A lab robot's lift motor has its servo drive inside the column. This part holds the drive and takes its heat away.

Datum: the centre of the drive board, projected onto the column's web.

- The board is 40 × 50 × 1.6 mm, with four 2.7 mm holes on a 32 × 39 mm rectangle.
- A servo module, 35 × 30 × 10 mm, is soldered under the board's centre. Its heat plate faces the web and must lose its heat into it.
- The web is aluminium, 3.5 mm thick, with two M3 threads at x = −28, y = ±15 mm.
- A moving plate passes 24.5 mm from the web. A plug stands 7 mm above the board; keep 3 mm between them.
- Board and module must come out together through the column's open back.
- 150 are needed a year.

Heat decides the layout: the module needs flat metal under its whole face, and that metal must lie flat on the web. A 2 mm base does both. It is milled from 6061-T6, which conducts well and needs no tool of its own.

Four posts, 6 mm across and 10 mm high, match the module's height, so the board rests on them with the module down on the base. The two heights never agree exactly, so heat-conducting paste must fill the few hundredths left under the module: 0.05 mm of air there would cost 1.8 K per watt, paste about 0.05. Paste goes between base and web too, since the screws press the base along one edge only. The posts have M2.5 threads, 6 mm deep. Milled in one piece with the base, they leave no loose spacers to drop into the column.

The base is 53 × 50 mm. It is flush with the board on three sides and runs 13 mm past it on the fourth, where two 3.4 mm holes take the web's screws. A key reaches these beside the board, so the drive comes out complete.

Height: 2 + 10 + 1.6 + 7 = 20.6 mm, which leaves 3.9 mm to the moving plate.

The model, in OpenSCAD:

```openscad
// Drive carrier.

$fn = 96;

PITCH = 0.45;  // M2.5
CORE = 2.05;   // M2.5
CLEAR = 3.4;   // M3
MODULE = [35, 30, 10];
DRIVE_BOARD = [40, 50];
DRIVE_HOLES = [32, 39];
CARRIER_T = 2;
CARRIER_HOLES = [[-28, 15], [-28, -15]];

top = CARRIER_T + MODULE[2];
wide = DRIVE_BOARD[0];
high = DRIVE_BOARD[1];
eps = 0.01;

module grid_of(size) {
    for (i = [1, -1], j = [1, -1])
        translate([i * size[0] / 2, j * size[1] / 2])
            children();
}

module span(x0, x1, y0, y1, r) {
    translate([x0 + r, y0 + r])
        offset(r = r)
            square([x1 - x0 - 2 * r, y1 - y0 - 2 * r]);
}

// Holes go down from z = 0.
module drilled(d, depth) {
    translate([0, 0, -depth])
        cylinder(d = d, h = depth + eps);
}

module tapped(m, depth) {
    drilled(m, depth);
    drilled(CORE, depth + 2 * PITCH);
}

difference() {
    union() {
        linear_extrude(CARRIER_T)
            span(CARRIER_HOLES[0][0] - 5, wide / 2, -high / 2, high / 2, 2);
        grid_of(DRIVE_HOLES)
            translate([0, 0, CARRIER_T - eps])
                cylinder(d = 6, h = top - CARRIER_T + eps);
    }
    grid_of(DRIVE_HOLES)
        translate([0, 0, top])
            tapped(2.5, 6);
    for (at = CARRIER_HOLES)
        translate([at[0], at[1], CARRIER_T])
            drilled(CLEAR, CARRIER_T + eps);
}
```
